A drop-in gas head weighing up to 18 kg hangs in the well of a belt furnace. Design the part that carries it on the furnace's seat and seals the well. The load is the head's weight, 177 N.

All sizes are centred on the well:

- The well is 320 x 136 mm. The flat, cooled seat round it measures 380 x 195 mm.
- Four M6 studs stand at 247 x 169 mm.
- The head's sheet-metal shroud, 310 x 127 mm outside, passes through the part and is permanently joined to it. Two diagonally opposite corners of the shroud have an outside radius of 2.4 mm; the other two are square.
- The seal is a bought FKM O-ring of 3.5 mm cord. It must stay in place while the head is lifted in and out.

The underside sets the height of the gas outlet above the wafers, so it has to be flat once the shroud is joined. Build rate: 120 a year.

Welding a shroud into a plate pulls the plate out of flat, so the seat face is skimmed afterwards. A rebate 0.5 mm deep round the opening keeps the cutter off the shroud. It measures 316 x 133 mm, which lies inside the well while the head is centred.

The flange is 5 mm 316L plate, 370 x 183 mm, laser cut and then milled. Its opening has 0.2 mm of play a side for the welded shroud, and two corners rounded to match the folds.

The O-ring groove is 4.8 mm wide and 2.6 mm deep, which squeezes the cord by (3.5 - 2.6) / 3.5 = 26% once the flange lies on the seat. The head's weight does not bring it there: such a cord takes roughly 2 to 4 N per mm, and the ring is about 945 mm round, so it pushes back with some 2 to 4 kN against 177 N. Nuts and washers on the four M6 studs must draw the flange down, with up to 1 kN each, until its underside meets the seat; otherwise it rides on the ring and the gas outlet sits too high. With the head centred, its straight sides run at least 4.6 mm outside the well, so the ring bears on the seat. Eight nubs narrow the groove to 3.2 mm and pinch the cord, so it does not drop out when the head is lifted.

Oblong holes of 16 x 7 mm leave 5 mm of play each way lengthwise on the studs.

The model, in build123d:

```python
"""Support flange."""

from build123d import *

SHROUD_T = 1.2
SHROUD_L, SHROUD_W = 310, 127
FLANGE_L = 370
FLANGE_W = 183
FLANGE_T = 5
FLANGE_R = 3
OBLONG_L, OBLONG_W, OBLONG_X, OBLONG_Y = 16, 7, 123.5, 84.5
RELIEF_W, RELIEF_H = 3, 0.5  # the seat face is skimmed after welding; a rebate keeps the cutter off the shroud
WELD_GAP = 0.4  # across a socket that takes a bent or welded piece
SEAT_SEAL = (336, 150, 13, 3.5, 4.8, 2.6)  # under the flange
NUBS, NUB_R, NUB_PINCH = 4, 3, 0.3  # on each long side of a groove


def ring_groove(seal):
    """It faces down: nubs on the outer wall pinch the cord and keep it in."""
    length, width, radius, cord, groove, _ = seal
    with BuildSketch() as band:
        RectangleRounded(length + groove, width + groove, radius + groove / 2)
        RectangleRounded(length - groove, width - groove, radius - groove / 2, mode=Mode.SUBTRACT)
        with GridLocations(length / (NUBS + 1), width - groove + 2 * (cord - NUB_PINCH + NUB_R), NUBS, 2):
            Circle(NUB_R, mode=Mode.SUBTRACT)
    return band.sketch


machined = True

with BuildPart() as flange:
    with BuildSketch():
        RectangleRounded(FLANGE_L, FLANGE_W, FLANGE_R)
        with GridLocations(2 * OBLONG_X, 2 * OBLONG_Y, 2, 2):
            SlotOverall(OBLONG_L, OBLONG_W, mode=Mode.SUBTRACT)
    extrude(amount=FLANGE_T)
    with BuildSketch() as opening:
        Rectangle(SHROUD_L + WELD_GAP, SHROUD_W + WELD_GAP)
        fillet(opening.vertices().filter_by(lambda v: v.X * v.Y > 0), 2 * SHROUD_T)
    extrude(amount=FLANGE_T, mode=Mode.SUBTRACT)
    if machined:
        extrude(ring_groove(SEAT_SEAL), SEAT_SEAL[-1], mode=Mode.SUBTRACT)
        with BuildSketch():
            RectangleRounded(SHROUD_L + 2 * RELIEF_W, SHROUD_W + 2 * RELIEF_W, 2 * RELIEF_W)
        extrude(amount=RELIEF_H, mode=Mode.SUBTRACT)

result = flange.part
```
